A mobile robot charges through two copper pads under its aluminium floor plate. This part keeps the pads and their hardware from touching the plate. One lies below the plate and one above, so 200 are needed a year.

Interfaces, measured along one line from the middle between the pads:
- Floor plate 4 mm thick, with 8 mm holes at ±16 and ±44 mm and 12 mm holes at ±30 mm.
- Pads 24 × 44 mm, centred at ±30 mm, long side along the line.
- M4 screws pass the 8 mm holes. Brass sleeves of 8 mm outside diameter pass the 12 mm holes.
- Above the plate, 12 mm steel washers and nuts clamp the M4 screws.

The supply is 28.8 V at 17 A, indoors and dry. Free room on the plate: 18 mm to either side of the line, 65 mm each way along it. A mould isn't affordable.

Metal must be kept apart in two places: flat against the plate, and inside its holes. A flange with hollow bosses covers both. If each piece fills half the depth of the holes, the same piece serves above and below.

The flange is 2 mm thick and 32 × 112 mm, so it reaches 4 mm beyond the pads all round. The bosses are 1.8 mm high. Two of them meet in the 4 mm plate with 0.4 mm to spare, so the screws clamp the flanges and never the boss ends. The four small bosses are 7.6 mm outside with a 4.5 mm bore. The two large ones are 11.6 mm with an 8.6 mm bore for the sleeves. That leaves about 1.5 mm of wall around each conductor.

PA12 printed from powder insulates well at 28.8 V. It makes the six bosses and the flange in one piece, without the mould that 200 a year can't repay.

The model, in OpenSCAD:

```openscad
// Insulator. Two of these, boss to boss, keep the charging contacts and their screws off the floor plate.

$fn = 96;
eps = 0.01;

SIDES = [1, -1];  // left, right
CLEAR_M4 = 4.5;  // ISO 273 clearance hole
PLATE = 4;
CONTACT_Y = 30;
CONTACT = [24, 44, 3];
CONTACT_PITCH = 28;
INSULATOR_T = 2;
CONTACT_HOLE = 8;
TERMINAL_HOLE = 12;
TERMINAL_SLEEVE = [8, 4.3, 10];
TERMINALS = [for (s = SIDES) s * CONTACT_Y];
CONTACT_SCREWS = [for (y = TERMINALS, s = SIDES) y + s * CONTACT_PITCH / 2];

BOSS_H = PLATE / 2 - 0.2;

module rounded_rectangle(size, r) {
    offset(r) square([size[0] - 2 * r, size[1] - 2 * r], center = true);
}

module bosses(spots, hole) {
    for (y = spots)
        translate([0, y, -INSULATOR_T / 2])
            cylinder(r = hole / 2 - 0.2, h = INSULATOR_T / 2 + BOSS_H);
}

module bores(spots, bore) {
    for (y = spots)
        translate([0, y, -INSULATOR_T - eps])
            cylinder(d = bore, h = INSULATOR_T + BOSS_H + 2 * eps);
}

module insulator() {
    difference() {
        union() {
            translate([0, 0, -INSULATOR_T])
                linear_extrude(INSULATOR_T)
                    rounded_rectangle([CONTACT[0] + 8, 2 * CONTACT_Y + CONTACT[1] + 8], 6);
            bosses(CONTACT_SCREWS, CONTACT_HOLE);
            bosses(TERMINALS, TERMINAL_HOLE);
        }
        bores(CONTACT_SCREWS, CLEAR_M4);
        bores(TERMINALS, TERMINAL_SLEEVE[0] + 0.6);
    }
}

insulator();
```
